Design the middle piece of an Oldham coupling that turns a servo motor's encoder. It works between two hard-anodised hubs 19.6 mm in diameter. Each has a slot 4 mm wide and 3 mm deep across its face; the slots are at right angles, and their floors lie 8.0 mm apart. The piece must pass on the angle without play, also when worn or hot, while the shafts sit slightly off centre. Thrust moves the motor shaft up to 0.33 mm toward the encoder, and the stacked lengths scatter by another 0.31 mm. None of that may press on the encoder, whose bearings are preloaded with only 15 N. Speeding up the encoder takes 0.02 N m at most. The place reaches 100 °C. The motor is made 12,000 times a year, with one coupling in each.

Zero play and free end float pull against each other, so the piece grips the slot sides by spring and is shorter than the space between the floors.

It is moulded in PPS with 40% glass. PPS begins to soften at about 90 °C, but the glass keeps it stiff enough at 100 °C. A core 7 mm across and 1 mm thick carries a tongue on each face, at right angles. Over both tongues it measures 7.0 mm, which leaves 1.0 mm of float between the floors, more than the 0.64 mm asked. Centred, each tongue still stands 2.5 mm deep in its slot.

The tongues are 3.76 mm wide, so they are loose by themselves. A 1 mm slit forks each end into two prongs, with pads that measure 4.09 mm across. Each prong is bent in by 0.045 mm and presses with an estimated 9 N when new and cool. Softening and creep at 100 °C may take half of that, which leaves about 4.5 N.

The drive needs only 0.02 / 0.017 = 1.2 N at a pad, so no pad lifts while the pads are unworn, even hot. Sliding drags with about 4 x 9 x 0.25 = 9 N, below the 15 N preload.

Wear is still open. What creep takes from the grip stays in the prong as a set, so at worst only half of its bend, 0.0225 mm, still springs back. A pad can then lose 0.0225 x (1 - 1.2 / 4.5) = 0.0165 mm before its grip falls to 1.2 N. With the shafts 0.05 mm off centre it slides 4 x 0.05 = 0.2 mm a turn, or 18 m an hour at 1500 rpm. A run at 100 °C against hard-anodised hubs must show how long the grip lasts before the mould is ordered.

The part in build123d (millimetres):

```python
"""Coupling disc. The slider of the Oldham coupling: a forked tongue on each face, at right angles, whose prongs spring against the flanks of the hub's slot."""

from build123d import *

DRAFT = 1
FLIP = Rot(180, 0, 0)
HUB_D = 19.6
TONGUE_W = 4
TONGUE_H = 3
TONGUE_PLAY = 0.24
SLIDER_D = 7
SLIDER_T = 1
FORK_W, FORK_ROOT, PRONG_PAD_R, PRONG_PAD_X, PRONG_GRIP = 1, 3.5, 0.7, 8.5, 0.09  # each prong springs 0.045 against its flank, with about 9 N


def section(points):
    """A half section through the axis from corners (r, z) or (r, z, radius)."""
    with BuildSketch() as sketch:
        with BuildLine():
            Polyline(*[p[:2] for p in points], close=True)
        make_face()
        for r, z, radius in (p for p in points if len(p) == 3):
            fillet(sketch.vertices().sort_by_distance((r, z, 0))[0], radius)
    return Plane.XZ * sketch.sketch


def station(z, angle=0):
    return Location((0, 0, z), (0, 0, angle))


height, half = SLIDER_T / 2 + TONGUE_H, (TONGUE_W - TONGUE_PLAY) / 2
with BuildSketch() as fork:
    Rectangle(HUB_D - 1, 2 * half)
    with GridLocations(HUB_D, 0, 2, 1):
        SlotOverall(HUB_D - 2 * FORK_ROOT, FORK_W, mode=Mode.SUBTRACT)
with BuildPart() as tongue:
    extrude(fork.sketch, height, taper=DRAFT / 2)
    pad = revolve(section([(0, 0), (PRONG_PAD_R, 0), (PRONG_PAD_R, height - 0.9), (PRONG_PAD_R - 0.3, height - 0.3), (0, height - 0.3)]), Axis.Z, mode=Mode.PRIVATE)
    with GridLocations(2 * PRONG_PAD_X, TONGUE_W + PRONG_GRIP - 2 * PRONG_PAD_R, 2, 2):
        add(pad)
with BuildPart() as disc:
    Cylinder(SLIDER_D / 2, SLIDER_T)
    with Locations(station(0), station(0, 90) * FLIP):
        add(tongue.part)
    Hole(1)

result = disc.part
```
